A toy rover's roof turret needs a base on six hull posts that catches the water its gel beads shed. From the post tops and the front pair, the posts lie 0, 79 and 135 mm aft and 42 to each side. The turret hinges on 2.5 mm pins, 121 aft and 24 up, its bosses ending 25.8 mm out; stowed, it hangs 13.3 below and its skirt stops 8 above. A gear motor lifts it: shaft 1 mm ahead and 4 below, body reaching 53 further ahead, face 24 to the right with a 4 mm peg 11 ahead of the shaft and two 3 mm holes 20.5 ahead of the shaft and 17.5 apart in height, crank sweeping 22.4, its arm, link and the link's screw running 3 to 12.6 to the left. Two limit switches, 13.3 x 5.3 mm, are glued into the base's floor with their terminals down through it, one plunger 25 aft and 4 to the left, the other 1 ahead and 1.4 to the right. Axle motors stop 18.6 below, 39 to 67 aft and again from 119 aft; wheel arches open from 8 to 46 and 90 to 128 aft, beyond 13 out. Two tail LEDs belong 142.5 aft, 12 out and 15 up, and a dropped carton puts 75 N fore and aft on each hinge pin.

The turret hangs 13.3 mm down and the axle motors stop 18.6 mm down, so the floor's underside lies at 18 mm, with 1.6 mm walls. The limit switches' trays reach 19.6 mm down, but end 32 mm aft, ahead of the motors. The tray is 197 x 52 mm; a wide flange round its rear part rests on the posts and takes six screws.

Hinge, motor seat and LED posts all belong to this one ABS moulding, so the lift can be built and tried on the bench.

Each hinge cheek is 10 x 3.1 mm at its root. Loaded fore and aft, 75 N x 22.4 mm / 51 mm³ gives 33 MPa, which ABS takes in a short knock. Short ribs on the flange stop the stowed turret's skirt.

The crank has to pass through the floor, so its slot has a 3 mm curb against water. Four 4 mm drains lie over the wheel arches, and the motor leads leave by notches high in the front wall. Slides form the holes for hinge and motor.

CAD program (FreeCAD, mm):

```python
"""Turret well. The front posts' tops lie at x = 13, z = 108; x points aft, y to the right from the middle, and z up."""

import math
import FreeCAD as App
import Part
from FreeCAD import Vector

WALL = 1.6
FINE_DRAFT = 0.6  # ribs, bosses, bores
SHUT_DRAFT = 3.5  # edges of openings, along which the halves of a mould shut on each other
CORNER_R = WALL / 2
CLEAR_D = 2.9
TURRET_SKIRT_Z = 116
TAIL_LED = (155.5, 12, 123)
POSTS_X, POST_Y, POST_TOP = (13, 92, 148), 42, 108
PIN_RUN = 2.7
HINGE, HINGE_Y = (134, 132), 26
LIFT_AXIS = (12, 104)
LINK_Y = -7.6
LINK_T = 3
WELL_X, WELL_Y, WELL_Z = (-54, 143), 26, 90
LIFT_MOTOR_Y = 24  # the gear motor's mounting face
TT_BOX = (37.6, 22.5, 18.8)
TT_HOLES = (20.5, 17.5)
MICRO = (13.3, 5.3, 6.5)
MICRO_PLUNGER_X = 1.5
TURRET_RESTS = (7.3, 18.5)
STOWED_SWITCH, RAISED_SWITCH = (38, -4), (LIFT_AXIS[0], 1.4)  # their plungers
CRANK_SLOT, CURB_H = (-9.5, LIFT_AXIS[0] + 6, LINK_Y - LINK_T - 3.4, -2.6), 3
DRAINS, DRAIN_D = [(24, 20), (106, 20)], 4  # over the open wheel arches
LEAD_NOTCH_Y, LEAD_NOTCH_Z = (13.7, 21.3), 103


def rect(x0, x1, y0, y1, r, z):
    """A rectangular wire at height z, with corners of radius r."""
    if not r:
        return Part.makePolygon([Vector(x0, y0, z), Vector(x1, y0, z), Vector(x1, y1, z), Vector(x0, y1, z), Vector(x0, y0, z)])
    up = Vector(0, 0, 1)
    return Part.Wire([
        Part.makeLine(Vector(x0 + r, y0, z), Vector(x1 - r, y0, z)),
        Part.makeCircle(r, Vector(x1 - r, y0 + r, z), up, 270, 360),
        Part.makeLine(Vector(x1, y0 + r, z), Vector(x1, y1 - r, z)),
        Part.makeCircle(r, Vector(x1 - r, y1 - r, z), up, 0, 90),
        Part.makeLine(Vector(x1 - r, y1, z), Vector(x0 + r, y1, z)),
        Part.makeCircle(r, Vector(x0 + r, y1 - r, z), up, 90, 180),
        Part.makeLine(Vector(x0, y1 - r, z), Vector(x0, y0 + r, z)),
        Part.makeCircle(r, Vector(x0 + r, y0 + r, z), up, 180, 270),
    ])


def prism(outline, start, end, draft=FINE_DRAFT):
    """An outline (x0, x1, y0, y1 and perhaps a corner radius), drawn along z from start; it narrows toward end by the draft."""
    x0, x1, y0, y1, r = outline if len(outline) == 5 else (*outline, 0)
    wire = rect(x0, x1, y0, y1, r, start)
    if not draft:
        return Part.Face(wire).extrude(Vector(0, 0, end - start))
    d = abs(end - start) * math.tan(math.radians(draft))
    narrow = rect(x0 + d, x1 - d, y0 + d, y1 - d, r - d if r else 0, end)
    return Part.makeLoft([wire, narrow], True, True)


def edges_at(shape, level):
    return [e for e in shape.Edges if abs(e.BoundBox.ZMin - level) < 0.01 and abs(e.BoundBox.ZMax - level) < 0.01]


def footed(solid, level, r=CORNER_R):
    """A rib or boss with a radius round its root, where it stands on a floor at this level."""
    box = solid.BoundBox
    floor = Part.makeBox(box.XLength + 4, box.YLength + 4, 2, Vector(box.XMin - 2, box.YMin - 2, level - 2))
    whole = solid.fuse(floor).removeSplitter()
    box.enlarge(1)
    root = [e for e in edges_at(whole, level) if box.isInside(e.CenterOfMass)]
    return whole.makeFillet(r, root).cut(floor)


def peg(at, d, start, end, draft=FINE_DRAFT):
    """A round boss or core pin along z, of diameter d at start."""
    length = abs(end - start)
    return Part.makeCone(d / 2, d / 2 - length * math.tan(math.radians(draft)), length, Vector(*at, start), Vector(0, 0, end - start))


def bore(axis, at, d, start, end):
    spot, way = {
        "y": (Vector(at[0], start, at[1]), Vector(0, end - start, 0)),
        "z": (Vector(*at, start), Vector(0, 0, end - start)),
    }[axis]
    return Part.makeCylinder(d / 2, abs(end - start), spot, way)


def block(x0, x1, y0, y1, z0, z1):
    return Part.makeBox(x1 - x0, y1 - y0, z1 - z0, Vector(x0, y0, z0))


def both_sides(*solids):
    return [*solids, *(s.mirror(Vector(0, 0, 0), Vector(0, 1, 0)) for s in solids)]


TT_SCREWS = [(LIFT_AXIS[0] - TT_HOLES[0], LIFT_AXIS[1] + s * TT_HOLES[1] / 2) for s in (-1, 1)]
TT_PEG = (LIFT_AXIS[0] - 11, LIFT_AXIS[1])


def well_room():
    room = prism((WELL_X[0] + WALL, WELL_X[1] - WALL, WALL - WELL_Y, WELL_Y - WALL, 2), POST_TOP + WALL, WELL_Z + WALL)
    return room.makeFillet(CORNER_R, edges_at(room, WELL_Z + WALL))


def well_side_holes(out=30):
    holes = both_sides(bore("y", HINGE, PIN_RUN, HINGE_Y - 0.3, out))
    return holes + [bore("y", at, 3.3, LIFT_MOTOR_Y - 0.1, out) for at in TT_SCREWS]


def switch_seats(grow):
    return [(x - MICRO_PLUNGER_X - MICRO[0] / 2 - grow, x - MICRO_PLUNGER_X + MICRO[0] / 2 + grow, y - MICRO[1] / 2 - grow, y + MICRO[1] / 2 + grow) for x, y in (STOWED_SWITCH, RAISED_SWITCH)]


def well_openings():
    """The crank's slot, the notches that the motor leads leave by, high above any water, and the notch that takes the gear motor's peg."""
    top = POST_TOP + WALL
    notch = prism((WELL_X[0] - 1, WELL_X[0] + 3, *LEAD_NOTCH_Y), top, LEAD_NOTCH_Z, SHUT_DRAFT)
    x, z = TT_PEG
    peg_notch = prism((x - 2.6, x + 2.6, LIFT_MOTOR_Y - 0.5, WELL_Y + 1), top, z - 2.2, SHUT_DRAFT)
    return [prism((*CRANK_SLOT, 1), WELL_Z + WALL + CURB_H, WELL_Z), *both_sides(notch), peg_notch]


def tail_post_bores():
    return both_sides(peg(TAIL_LED[:2], 3.75, POST_TOP, TAIL_LED[2]))


top, floor = POST_TOP + WALL, WELL_Z + WALL
well = prism((*WELL_X, -WELL_Y, WELL_Y, 3.6), top, WELL_Z)
well = well.fuse(prism((5, POSTS_X[-1] + 3.9, -POST_Y - 3.9, POST_Y + 3.9, 3.9), top, POST_TOP, 0)).removeSplitter()
# where the well's walls meet the underside of the plate
well = well.makeFillet(CORNER_R, [e for e in edges_at(well, POST_TOP) if e.BoundBox.YMin > -WELL_Y - 0.01 and e.BoundBox.YMax < WELL_Y + 0.01])
well = well.fuse(prism((POSTS_X[-1], TAIL_LED[0] + 4.2, -TAIL_LED[1] - 4.2, TAIL_LED[1] + 4.2, 4.2), top, POST_TOP, 0)).removeSplitter()
well = well.fuse(both_sides(footed(peg(TAIL_LED[:2], 6.4, top, TAIL_LED[2] + 1), top))).removeSplitter()
well = well.cut(well_room())

x0, x1, y0, y1 = CRANK_SLOT
well = well.fuse(prism((x0 - 1.2, x1 + 1.2, y0 - 1.2, y1 + 1.2, 2), floor, floor + CURB_H)).removeSplitter()  # a curb keeps water from the crank's slot
well = well.fuse(both_sides(*(peg(at, DRAIN_D + 2.4, WELL_Z, WELL_Z - 1.2) for at in DRAINS))).removeSplitter()  # drip edges
rests = [prism((x - 0.75, x + 0.75, WELL_Y - 0.6, 36), top, TURRET_SKIRT_Z - 0.15) for x in TURRET_RESTS]  # for the stowed turret's skirt
cheek = prism((HINGE[0] - 5, HINGE[0] + 5, HINGE_Y - 0.24, HINGE_Y + 2.84), top, HINGE[1] + 3.6)
well = well.fuse(both_sides(*(footed(rib, top) for rib in (*rests, cheek)))).removeSplitter()
x, z = TT_SCREWS[1]
well = well.fuse(block(x - 3.4, x + 3.4, LIFT_MOTOR_Y, WELL_Y, WELL_Z + 0.8, z + 3.6)).removeSplitter()  # the gear motor's seat
well = well.fuse(prism((x - 3.4, x + 3.4, LIFT_MOTOR_Y - TT_BOX[2] - 3, LIFT_MOTOR_Y - TT_BOX[2] - 0.2), floor, TT_SCREWS[0][1] - 2.85)).removeSplitter()  # keeps the lower nut from turning
well = well.fuse([prism(tray, WELL_Z, WELL_Z - WALL, 3) for tray in switch_seats(1.6)]).removeSplitter()

well = well.cut([prism(seat, WELL_Z, floor, 0) for seat in switch_seats(0.05)])
well = well.cut([prism(terminals, WELL_Z - WALL, WELL_Z, 0) for terminals in switch_seats(-0.9)])
well = well.cut(well_openings())
well = well.cut(both_sides(*(bore("z", at, DRAIN_D, WELL_Z - 2, floor) for at in DRAINS)))
well = well.cut(tail_post_bores())
well = well.cut(both_sides(bore("z", TAIL_LED[:2], 3.9, TAIL_LED[2], TAIL_LED[2] + 1)))
well = well.cut(well_side_holes())
well = well.cut(both_sides(*(bore("z", (x, POST_Y), CLEAR_D, POST_TOP, top) for x in POSTS_X)))

result = well.removeSplitter()
Part.show(result)
```
